- Small door over a robot's charging socket and main switch, opened by hand several times a week; 200 a year.
- Opening: 73 mm long, 71 mm high, in a 1.5 mm cover. The door lies flush with the cover's outer face.
- Hinge: an upright 2 mm pin, 70 mm long, 2.5 mm behind that face and 3 mm in from the opening's end. Four fixed lugs hold it, each 5 mm across and 9.4 mm tall, centred 10 and 30 mm above and below the middle.
- Catch: a turn button on the cover. Closed, its rim reaches to 67 mm from the pin; turned, it clears everything short of 70.5 mm.
- The switch lever's tip is 5 mm behind the cover's face.
- Stop: the closed door's free end rests on the rim of the box behind it. The rim lies 2 mm behind the cover's face, from 67.5 to 70.5 mm from the pin.
- The door must swing past 90 degrees and be easy to pull open.

For 200 small doors a year with three hinge knuckles, a mould with side cores is hard to justify. Powder-printed nylon needs no tooling, and it is tough enough for a door that gets pulled and knocked.

The panel is 2 mm thick, which keeps its back 3 mm clear of the switch lever. It is 70 mm high and ends 69.5 mm from the pin, so it has 0.5 mm of gap at the top, the bottom and the free end. The closed turn button overlaps it by up to 2.5 mm.

Three knuckles, 5 mm across and 10 mm tall, fill the spaces between the four lugs with 0.3 mm at each face. Their 2.3 mm bore turns freely on the 2 mm pin.

The door is pulled open by a 20 mm finger hole through the panel, centred 55 mm from the pin and 20 mm above the middle. A fingernail notch in the free edge would give no hold: its wall would be straight, and the rim lies against the door's back, so no nail gets under the panel. The hole ends 65 mm from the pin, 2 mm short of the closed button and 2.5 mm short of the rim, so a finger can hook behind the panel.

The part in CadQuery (millimetres):

```python
"""Hatch. About its hinge pin."""

import cadquery as cq

HATCH_Y = 122
HATCH_END = 191.5
HATCH_H = 70
KNUCKLE = 10

piece = (
    cq.Workplane("XY", origin=(0.5, 3, 0))
    .box(2, HATCH_END - HATCH_Y - 3, HATCH_H, centered=(False, False, True))
)

# finger hole, clear of the box's rim and the turn button
piece = piece.cut(cq.Workplane("YZ").center(55, 20).circle(20 / 2).extrude(3))

for z in (-2.5 * KNUCKLE, -0.5 * KNUCKLE, 1.5 * KNUCKLE):
    knuckle = (
        cq.Workplane("XY", origin=(0, 0, z))
        .circle(5 / 2)
        .extrude(KNUCKLE)
        .union(
            cq.Workplane("XY", origin=(0.5, 0, z))
            .box(2, 3, KNUCKLE, centered=False)
        )
    )
    piece = piece.union(knuckle)

piece = piece.cut(cq.Workplane("XY").circle(1.15).extrude(HATCH_H / 2, both=True))

result = piece
```
